Two of these sit on the back of a benchtop robot, one at each rear corner. The left one parks the sampling probe; the right one holds a bent rod that carries tubing over the deck. One design should serve both places.

Datum: midway between two 3.4 mm holes, 12 mm apart on a level line, in the 2 mm rear plate; its outer face is the mounting face.

- Probe: a guide 7 mm across rests on top, its 3.45 mm stem and the 2 mm probe hanging through. Axis 7 mm behind the face, on the datum.
- Rod: 5 mm across, upright, axis 7 mm behind the face and 12 mm to the right. It must slide and turn.
- An M4 × 12 thumb screw with a 2.5 mm point enters the rod's cross hole from behind, 3 mm above the datum.
- The rod's boom loads its seat with up to 0.55 N m.
- A screw head begins 20 mm above the datum.
- Yearly need: 120.

Putting both upright holes in one block means one program and no left or right hand. I mill it from 6061 bar, 48 × 18 × 26 mm: outline and upright holes from the top, then the threads from each side.

The rod's hole is 5.2 mm, so it slides freely. Over the 26 mm height, 0.55 N m becomes a pair of forces of about 21 N, which is little for aluminium. The 0.2 mm of play lets a 400 mm boom move about 3 mm at its end, which tubing doesn't mind.

The probe's hole is 3.6 mm for the 3.45 mm stem, and the guide rests on the flat top. The 18 mm depth leaves 8.4 mm of metal behind the rod for the thumb screw's thread.

Two M3 threads, 9 mm deep, take screws from inside the plate. They pass beside the upright holes with at least 1.9 mm to spare. The top stays 4 mm below the screw head, and the rear upright edges are rounded 3 mm.

CAD program (CadQuery, mm):

```python
"""Support block. The probe hangs in the left one when it is not in use; the right one holds the support rod.

The origin is on the mounting face, 3 mm above the brief's datum; x runs to the right as seen from the robot's front, y rearward, z up.
"""

import math
import cadquery as cq

SIDES = (-1, 1)
PITCH = {2: 0.4, 3: 0.5, 4: 0.7, 5: 0.8, 6: 1.0}
TAP_DRILL = {2: 1.6, 3: 2.5, 4: 3.3, 5: 4.2, 6: 5.0}
SUPPORT_W = 48
SUPPORT_T = 18
SUPPORT_H = 26
SUPPORT_PITCH, SOCKET_Y, SOCKET_D, PROBE_PARK_D = 12, 7, 5.2, 3.6
SUPPORT_SCREWS = [(s * SUPPORT_PITCH / 2, -3) for s in SIDES]


def point(d):
    """Length of a 118 degree drill's point."""
    return d / 2 / math.tan(math.radians(59))


def tapped(m, depth):
    """A blind thread, and its tap drill three pitches deeper."""
    core, floor = TAP_DRILL[m], depth + 3 * PITCH[m]
    return (
        cq.Workplane("XY")
        .polyline([
            (0, 0),
            (m / 2, 0),
            (m / 2, depth),
            (core / 2, depth),
            (core / 2, floor),
            (0, floor + point(core)),
        ])
        .close()
        .revolve(360, (0, 0), (0, 1))
    )


block = (
    cq.Workplane("XY")
    .box(SUPPORT_W, SUPPORT_T, SUPPORT_H, centered=(True, False, True))
    .edges("|Z and >Y")
    .fillet(3)
)

for x, z in SUPPORT_SCREWS:
    block = block.cut(tapped(3, 9).translate((x, 0, z)))

top = cq.Workplane("XY", origin=(0, 0, SUPPORT_H / 2))
back = cq.Workplane("XZ", origin=(0, SUPPORT_T, 0))

result = (
    block
    # probe park
    .copyWorkplane(top)
    .pushPoints([(0, SOCKET_Y)])
    .hole(PROBE_PARK_D, SUPPORT_H)
    # mast socket
    .copyWorkplane(top)
    .pushPoints([(SUPPORT_PITCH, SOCKET_Y)])
    .hole(SOCKET_D, SUPPORT_H)
    # thumb screw
    .copyWorkplane(back)
    .pushPoints([(SUPPORT_PITCH, 0)])
    .hole(4, SUPPORT_T - SOCKET_Y)
) if False else (
    block
    .cut(top.pushPoints([(0, SOCKET_Y)]).circle(PROBE_PARK_D / 2).extrude(-SUPPORT_H))
    .cut(top.pushPoints([(SUPPORT_PITCH, SOCKET_Y)]).circle(SOCKET_D / 2).extrude(-SUPPORT_H))
    .cut(back.pushPoints([(SUPPORT_PITCH, 0)]).circle(4 / 2).extrude(SUPPORT_T - SOCKET_Y))
)
```
